Background: inner half of a toy robot's lower leg and foot, housing a wheel drive. Datum: x rearward, y above floor, z inboard of the seam (mm).

- Outer half: 4.4 spigots, 1 long, at (-37.2, 14.8), (-5.4, 42.4), (35.4, 28) and the knee (0, 92); 2.2 screws from this side.
- Thigh: a tongue up to z 9.8 turns 12° each way about the knee on a 7.13 bore.
- Link: 6.4 eye at (10, 82.5), z 0.8 to 6.4, on a 3 mm dowel ending at z 11.6; 295 N, shared with the outer half.
- Gear case: back at z 13.6, screwed at (1.5, 9). Its motor cradle, z 9.87 at (8.6, 61.1), must not be forced open in a side fall.
- Instep cap: oval 20.4 x 16.6, centred at (-22.8, 32.7), sloping 11°, held by an ear 5.4 x 1.1, its top 2.3 below the cap's base, that reaches 1.3 beyond its side.
- 25 N level at the sole.
- 200,000 a year; white.

One shell has to carry knee, link, drive and foot, so shin and foot are moulded together in ABS with a 1.6 mm wall, pulled inboard.

The knee fork is a notch 10.3 mm deep, which leaves the thigh's tongue 0.5 mm. Its edges lean 3 degrees, because cavity and core shut on each other there. A 6.9 mm sleeve crosses the fork as the knee's bearing, and its screw ties both ears together.

The link's dowel enters a 5.4 mm post, 0.2 mm from the link. Half of 295 N on 3 x 5 mm is about 10 MPa. A 4 mm post ends 0.13 mm from the motor's cradle and backs it in a fall without preloading it.

The case screw clamps through a 1.3 mm floor. A pad under the instep has a groove that traps the cap's ear when the halves close, so the cap needs no screw.

The part in CadQuery (millimetres):

```python
"""Right shin inner. Its z runs inboard; LINK_DOWEL_W, WHEEL_W, CASE_SEAM, LAYERS and CASE_BACK count outboard."""

import math
import cadquery as cq

WALL = 1.6
DRAFT = 1.0  # degrees, walls
PIN_DRAFT = 0.6  # degrees, bosses and ribs
SHUT_OFF = 3.0  # degrees, edges of notches on which cavity and core shut
FAR = 40  # beyond every shell, along its pull
FLOOR = 1.3  # under a screw's head
SPIGOT = 1.0  # a boss stands so far into the opposite sleeve
SEAT = SPIGOT + FLOOR  # of a screw, from the seam
SMALL_SCREW = dict(d=2.2, length=6.5, head=4.2, high=1.8, pilot=1.75, boss=4.4, recess=4.7, sleeve=6.9)
INNER = 0  # half of a limb
KNEE = (0, 92)
ANKLE = (18.5, 33.5)
CRANK = (10, -9.5)  # short side of the leg's parallelogram
LINK_FOOT = (KNEE[0] + CRANK[0], KNEE[1] + CRANK[1])
SHIN = [(34, -5, 31, 16.2, 18.6, 3), (36.5, -8, 32.5, 16.4, 20.2, 3), (41, -9.4, 33.3, 16.5, 20.6, 3), (50, -9.8, 33.2, 16.6, 20.3, 3),
        (58, -10.4, 31.6, 16.6, 19.5, 3), (67, -11.7, 27.4, 16.7, 18.3, 3),
        (77, -14.4, 19, 16.8, 16.6, 3.2), (83, -16.9, 14.2, 16.6, 15.4, 3.4), (86.6, -18.4, 12, 16.2, 14.8, 3.5),
        (88.5, -17.2, 10.6, 15.2, 13.8, 3.5)]
FOOT = [(3, -36.5, 40.5, 16.6, 23.4, 3.2), (7, -40.8, 42.8, 19, 26.2, 3.2), (12, -40.8, 42.8, 18.9, 25.8, 3.2), (20, -39, 41.8, 17.8, 23.4, 3.1),
        (27, -35.8, 40, 16.6, 21.3, 3),
        (30.5, -33, 38.8, 15.8, 19.4, 2.8), (33, -24, 37.8, 15.3, 17.4, 2.8), (35, -12, 37, 15, 16.2, 2.8), (38, -5.5, 35.4, 14.4, 15.5, 2.8),
        (45, -3, 31, 13, 14.5, 2.7)]
SOLE_CAPS = [(3.8, -36, 40, 16, 22.8, 3.2), (7.4, -42, 44, 20, 27.3, 3.2), (12, -42.2, 44, 19.9, 26.9, 3.2), (19.5, -40.6, 43, 19, 24.9, 3.1),
             (22.6, -36.6, 40, 16.2, 21.4, 3.1)]
INSTEP = [(31, -19, 2, 9, 9, 2.6), (36, -14.5, 2, 8.2, 8.2, 2.6), (40, -11.6, 2, 7.8, 7.8, 2.8), (45, -10.4, 2, 7.2, 7.2, 3.4)]
TONGUE_W = (9.8, 7.7)
KNEE_D = 20
KNEE_W = (17.3, 15.7)
KNEE_GAP = 0.5
KNEE_RINGS = [[(10, 12)], [(8.6, 11), (15, 16.4)]]  # grooves in the inner and outer boss
SHIN_NOTCH = (-14.1, 24, 84.6, 108)  # the fork for the thigh's tongue, at its floor
LINK_W = (0.8, 6.4)  # the link lies so far inboard of the seam
LINK_DOWEL_D, LINK_DOWEL_L = 3, 16  # the link's steel pivot in the shin
LINK_DOWEL_W = -(sum(LINK_W) + LINK_DOWEL_L) / 2
ANKLE_D = 21
ANKLE_W = (19.3, 25.6)
ANKLE_RINGS = [[(10, 12)], [(10, 12), (16.2, 17.6)]]
SHIN_SCREWS = [(-37.2, 14.8), (-5.4, 42.4), (35.4, 28)]
TOE_CAP = [(-50, 0), (0, 0), (0, 12, 8), (-8, 21.6, 12), (-20, 23.5), (-50, 23.5)]
HEEL_CAP = [(19, 0), (50, 0), (50, 19.5), (26, 18.5, 7), (19, 9, 6)]
INSTEP_CAP = (-22.8, 32.7)  # middle of its base
INSTEP_CAP_SIZE = (20.4, 16.6, 4.6)
INSTEP_SLOPE = 11
INSTEP_GROOVE = 1.9
WHEEL_D = 24
AXLES = [(-22.2, WHEEL_D / 2), (25.2, WHEEL_D / 2)]  # as far apart as toe screw and heel allow
MODULE = 0.5
PINION_TEETH = 10
GEAR_TEETH = 32
IDLER_TEETH = 36
AXLE_TEETH = 20
STAGE = MODULE * (PINION_TEETH + GEAR_TEETH) / 2
IDLER_STAGE = MODULE * (PINION_TEETH + IDLER_TEETH) / 2
AXLE_STAGE = MODULE * (AXLE_TEETH + IDLER_TEETH) / 2
IDLER_SLANT = 16
CASE_SEAM = -1.2
CASE_WALL = 1.1
LAYERS = [-12, -9.8, -7.6]  # inboard faces of third gear (and idlers), second gear and crown wheel
MOTOR_LEAN = 15
MOTOR_AT = 12.5  # front of the can, from the crown wheel's axis
MOTOR_FLATS = 15.1
MOTOR_L = 25
CASE_MOUNT = ((AXLES[0][0] + AXLES[1][0]) / 2, 9)
CASE_BACK = LAYERS[0] - 0.5 - CASE_WALL  # the gear case's inboard face
MOUNT_SEAT = -CASE_BACK + FLOOR
STEADY_W = MOTOR_FLATS / 2 + CASE_WALL + 0.15  # a post of each shin half ends so far from the case's seam, at the motor's cradle


def polar(at, r, degrees):
    return at[0] + r * math.cos(math.radians(degrees)), at[1] + r * math.sin(math.radians(degrees))


IDLERS = [polar(AXLES[0], AXLE_STAGE, IDLER_SLANT), polar(AXLES[1], AXLE_STAGE, 180 - IDLER_SLANT)]
THIRD = ((AXLES[0][0] + AXLES[1][0]) / 2, IDLERS[0][1] + math.sqrt(IDLER_STAGE**2 - ((IDLERS[1][0] - IDLERS[0][0]) / 2) ** 2))
SECOND = polar(THIRD, STAGE, 44)
CROWN = polar(SECOND, STAGE, 55)
STEADY = polar(CROWN, MOTOR_AT + MOTOR_L / 2, 90 + MOTOR_LEAN)  # the middle of the motor


def slope(degrees):
    return math.tan(math.radians(degrees))


def bisect(values, limit):
    """How many of the rising values lie at or below the limit."""
    return sum(value <= limit for value in values)


def running(lengths):
    """The running total of lengths, from 0."""
    totals = [0]
    for length in lengths:
        totals.append(totals[-1] + length)
    return totals


def rect(x0, x1, y0, y1):
    return [(x0, y0), (x1, y0), (x1, y1), (x0, y1)]


def outline(corners, z=0, grow=0):
    """A closed wire through corners (x, y, radius), grown all round."""
    points = [cq.Vector(c[0], c[1], z) for c in corners]
    turn = math.copysign(1, sum(a.x * b.y - b.x * a.y for a, b in zip(points, points[1:] + points[:1])))
    bends = []
    for k, p in enumerate(points):
        u, v = (p - points[k - 1]).normalized(), (points[(k + 1) % len(points)] - p).normalized()
        bend = math.atan2(u.cross(v).z, u.dot(v))
        p = p + cq.Vector(u.y + v.y, -u.x - v.x, 0) * (turn * grow / (1 + u.dot(v)))
        r = max(corners[k][2] + grow * math.copysign(1, bend * turn), 0.1) if corners[k][2:] else 0
        run = r * math.tan(abs(bend) / 2)
        bends.append((p - u * run, p + (v - u).normalized() * (r / math.cos(bend / 2) - r) if r else None, p + v * run))
    edges = []
    for (start, middle, end), following in zip(bends, bends[1:] + bends[:1]):
        if middle is not None:
            edges.append(cq.Edge.makeThreePointArc(start, middle, end))
        edges.append(cq.Edge.makeLine(end, following[0]))
    return cq.Wire.assembleEdges(edges)


def prism(corners, z0, z1, draft):
    """The outline at z0, drawn out to z1; a positive draft widens it on the way."""
    ends = [outline(corners, z0), outline(corners, z1, abs(z1 - z0) * slope(draft))]
    return cq.Workplane(obj=cq.Solid.makeLoft(ends, True))


def notch(corners, deep, past=1.0):
    """A notch in a shell's rim: the outline is its floor, from which it widens to past the seam."""
    return prism(corners, deep, -past, SHUT_OFF)


def turned(profile, at=(0, 0)):
    """A profile of (radius, z) revolved about an upright axis."""
    plane = cq.Plane(origin=(*at, 0), xDir=(0.8, 0.6, 0), normal=(0.6, -0.8, 0))
    return cq.Workplane(plane).polyline(profile).close().revolve(360, (0, 0, 0), (0, 1, 0))


def post(at, d, z0, z1, draft=0.0):
    """A round post of diameter d at z0; a positive draft widens it toward z1."""
    return turned([(0, z0), (d / 2, z0), (d / 2 + abs(z1 - z0) * slope(draft), z1), (0, z1)], at)


def sleeve(at):
    return post(at, SMALL_SCREW["sleeve"], -SPIGOT, FAR, PIN_DRAFT)


def recess(at, seat=SEAT):
    """The well, clearance hole and spigot socket of a screw."""
    well, hole, socket = SMALL_SCREW["recess"] / 2, SMALL_SCREW["d"] / 2 + 0.15, SMALL_SCREW["boss"] / 2 + 0.08
    return turned([(0, -1), (socket, -1), (socket, seat - FLOOR), (hole, seat - FLOOR), (hole, seat), (well, seat),
                   (well + FAR * slope(PIN_DRAFT), seat + FAR), (0, seat + FAR)], at)


def blend(rows):
    """Rows at fine steps, on curves that pass through the given ones and never overshoot them."""
    steps = [math.hypot(b[0] - a[0], max(abs(v - u) for u, v in zip(a[1:5], b[1:5]))) for a, b in zip(rows, rows[1:])]
    rates = [[(v - u) / h for u, v in zip(a, b)] for a, b, h in zip(rows, rows[1:], steps)]
    slopes = [rates[0], *([2 * p * q / (p + q) if p * q > 0 else 0 for p, q in zip(a, b)] for a, b in zip(rates, rates[1:])), rates[-1]]
    fine = []
    for k, h in enumerate(steps):
        for t in (i / math.ceil(h * 8) for i in range(math.ceil(h * 8))):
            fine.append([(1 + 2 * t) * (1 - t) ** 2 * a + t * (1 - t) ** 2 * h * p + t * t * (3 - 2 * t) * b + t * t * (t - 1) * h * q
                         for a, b, p, q in zip(rows[k], rows[k + 1], slopes[k], slopes[k + 1])])
    return [*fine, list(rows[-1])]


def sunk(fine, inset):
    """The rows of a surface that lies so far under the given one (or over it, if negative)."""
    if not inset:
        return fine
    heights, way, out = [r[0] for r in fine], math.copysign(1, inset), []
    low, high = heights[0] + max(inset, 0), heights[-1] - max(inset, 0)
    for y in (low + (high - low) * (h - heights[0]) / (heights[-1] - heights[0]) for h in heights):
        near = [(r, math.sqrt(max(inset**2 - (r[0] - y) ** 2, 0)))
                for r in fine[max(bisect(heights, y - abs(inset)) - 1, 0):bisect(heights, y + abs(inset)) + 1]]
        sizes = [s * way * min(s * way * r[i] - reach for r, reach in near) for i, s in ((1, -1), (2, 1), (3, 1), (4, 1))]
        out.append([y, *sizes, *fine[bisect(heights, y) - 1][5:]])
    return out


def section(row, tilt):
    """The arch of one half at a row. Its feet lie just past the seam, and its sides lean in for draft."""
    y, x0, x1, deep = *row[:3], max(row[3 + INNER], 0.6) + 1
    middle, wide, lean = (x0 + x1) / 2, (x1 - x0) / 2, slope(1.5 * DRAFT) * deep
    fine = []
    for k in range(401):
        t = k * math.pi / 400
        n = row[5] + (row[6] - row[5]) * (1 + math.cos(t)) / 2
        rise = math.sin(t) ** (2 / n) if 0 < k < 400 else 0
        fine.append(cq.Vector(middle + (wide - lean * (rise - 1 / deep)) * math.copysign(abs(math.cos(t)) ** (2 / n), math.cos(t)),
                              y + tilt * (deep * rise - 1), deep * rise - 1))
    run = running((b - a).Length for a, b in zip(fine, fine[1:]))
    spots = [(bisect(run, s := run[-1] * k / 14) - 1, s) for k in range(1, 14)]
    points = [fine[0], *(fine[i] + (fine[i + 1] - fine[i]) * ((s - run[i]) / (run[i + 1] - run[i])) for i, s in spots), fine[-1]]
    ways = [cq.Vector(-lean, way * tilt * deep, way * deep).normalized() * (run[-1] / 14) for way in (1, -1)]
    arch = cq.Edge.makeSpline(points, tangents=ways, parameters=list(range(15)), scale=False)
    return cq.Wire.assembleEdges([arch, cq.Edge.makeLine(points[-1], points[0])])


def skin(rows, inset=0.0):
    """One half of a smooth body through rows, with draft on both its ends; with inset, the same under a wall that thick."""
    fine = sunk(blend([(*r, r[5]) for r in rows]), inset)
    run = running(math.hypot(b[0] - a[0], 1.5 * max(abs(v - u) for u, v in zip(a[1:5], b[1:5]))) for a, b in zip(fine, fine[1:]))
    count, arches = min(3 * len(rows), 30), []
    for k in range(count + 1):
        i = min(bisect(run, run[-1] * k / count), len(run) - 1) - 1
        t = (run[-1] * k / count - run[i]) / (run[i + 1] - run[i])
        row = [a + (b - a) * t for a, b in zip(fine[i], fine[i + 1])]
        arches.append(section(row, slope(DRAFT) * (1 - 2 * (row[0] - fine[0][0]) / (fine[-1][0] - fine[0][0]))))
    above_seam = cq.Workplane("XY").box(600, 600, 100, centered=(True, True, False))
    return cq.Workplane(obj=cq.Solid.makeLoft(arches)).intersect(above_seam)


def disc(at, d, z0, z1, inset=0.0):
    """A round boss with a chamfered edge, as at knee and ankle."""
    r, top = d / 2 - inset, z1 - inset
    edge = r - (top - z0) * slope(DRAFT)
    return turned([(0, z0), (r, z0), (edge, top - 0.9), (edge - 0.9, top), (0, top)], at)


def ring_groove(at, d0, d1, z):
    return turned([(d0 / 2, z + 0.1), (d0 / 2 + 0.3, z - 0.45), (d1 / 2 - 0.3, z - 0.45), (d1 / 2, z + 0.1)], at)


def shin_body(inset=0.0):
    return (
        skin(SHIN, inset)
        .union(skin(FOOT, inset))
        .union(skin(INSTEP, inset))
        .union(disc(KNEE, KNEE_D, 0, KNEE_W[INNER], inset))
        .union(disc(ANKLE, ANKLE_D, 0, ANKLE_W[INNER], inset))
    )


def shin_outside():
    caps = skin(SOLE_CAPS)
    shin = shin_body()
    for edge in (TOE_CAP, HEEL_CAP):
        shin = shin.union(caps.intersect(prism(edge, -1, FAR, -DRAFT)))
    return shin


def at_instep(body):
    """Moves a body to the middle of the instep cap's base, along its slope."""
    return body.rotate((0, 0, 0), (0, 0, 1), INSTEP_SLOPE).translate((*INSTEP_CAP, 0))


def shin_notches():
    """The knee's fork, the opening for the instep cap, and room for the link."""
    long, wide, _ = INSTEP_CAP_SIZE
    above = (
        cq.Workplane("XY", origin=(0, 0, 4))
        .box(50, 50, 10, centered=(True, True, False))
        .rotate((0, 0, 4), (1, 0, 4), SHUT_OFF)
    )
    instep = (
        cq.Workplane("XY", origin=(0, 0, -6))
        .ellipse((long + 0.3) / 2, (wide + 0.3) / 2)
        .extrude(11)
        .cut(above)
        .rotate((0, 0, 0), (1, 0, 0), -90)
    )
    fork = notch(rect(*SHIN_NOTCH), TONGUE_W[INNER] + KNEE_GAP)
    eye = notch(rect(LINK_FOOT[0] - 2.9, 23.5, LINK_FOOT[1] - 2.1, 86), LINK_W[1] + 0.15, 0.9)  # room for the link's lower eye
    return [fork, at_instep(instep), eye]


def instep_seat():
    """A pad under the instep, and the groove in it that traps the cap's ear."""
    wide = INSTEP_CAP_SIZE[1]
    pad = prism(rect(-4.2, 4.2, -4.7, 3), -1, FAR, PIN_DRAFT)
    groove = prism(rect(-3, 3, -3.55, -2.15), -1, wide / 2 + INSTEP_GROOVE, -PIN_DRAFT)
    return at_instep(pad), at_instep(groove)


def boss_rings():
    return [*(ring_groove(KNEE, *ring, KNEE_W[INNER]) for ring in KNEE_RINGS[INNER]),
            *(ring_groove(ANKLE, *ring, ANKLE_W[INNER]) for ring in ANKLE_RINGS[INNER])]


def link_post(z0, z1=FAR):
    return post(LINK_FOOT, LINK_DOWEL_D + 2.4, z0, z1, PIN_DRAFT)


def dowel_hole(z0, z1, play):
    """Takes one end of the link's dowel, from a lead-in at z0 to a shoulder at z1; the post is cored on beyond it."""
    r, floor = (LINK_DOWEL_D + play) / 2, max(z1 + 0.3, 10)
    return turned([(0, z0 - 1), (r + 0.3, z0 - 1), (r + 0.3, z0), (r, z0 + 0.4), (r, z1), (r - 0.3, z1), (r - 0.4, floor), (0, floor)], LINK_FOOT)


def make_right_shin_inner():
    pad, groove = instep_seat()
    steady = post(STEADY, 4, STEADY_W - CASE_SEAM, FAR, PIN_DRAFT)  # backs the motor's cradle, 0.13 short of it
    mount = post(CASE_MOUNT, SMALL_SCREW["sleeve"], -CASE_BACK, FAR, PIN_DRAFT)

    hollow = shin_body(WALL)
    for solid in (*map(sleeve, SHIN_SCREWS), pad, steady, mount):
        hollow = hollow.cut(solid)

    shell = shin_outside().cut(hollow)
    for opening in (*shin_notches(), groove):
        shell = shell.cut(opening)

    within = shin_body(WALL / 2)
    for pillar in (sleeve(KNEE), link_post(LINK_W[1] + 0.2)):
        shell = shell.union(within.intersect(pillar))

    mount_well = recess(CASE_MOUNT, MOUNT_SEAT).intersect(post(CASE_MOUNT, 10, MOUNT_SEAT - FLOOR + 0.01, FAR))
    for hole in (*map(recess, (*SHIN_SCREWS, KNEE)), mount_well, post(CASE_MOUNT, 2.5, 10, MOUNT_SEAT),
                 dowel_hole(LINK_W[1] + 0.2, 0.2 - LINK_DOWEL_W, 0.04), *boss_rings()):
        shell = shell.cut(hole)
    return shell


result = make_right_shin_inner()
```
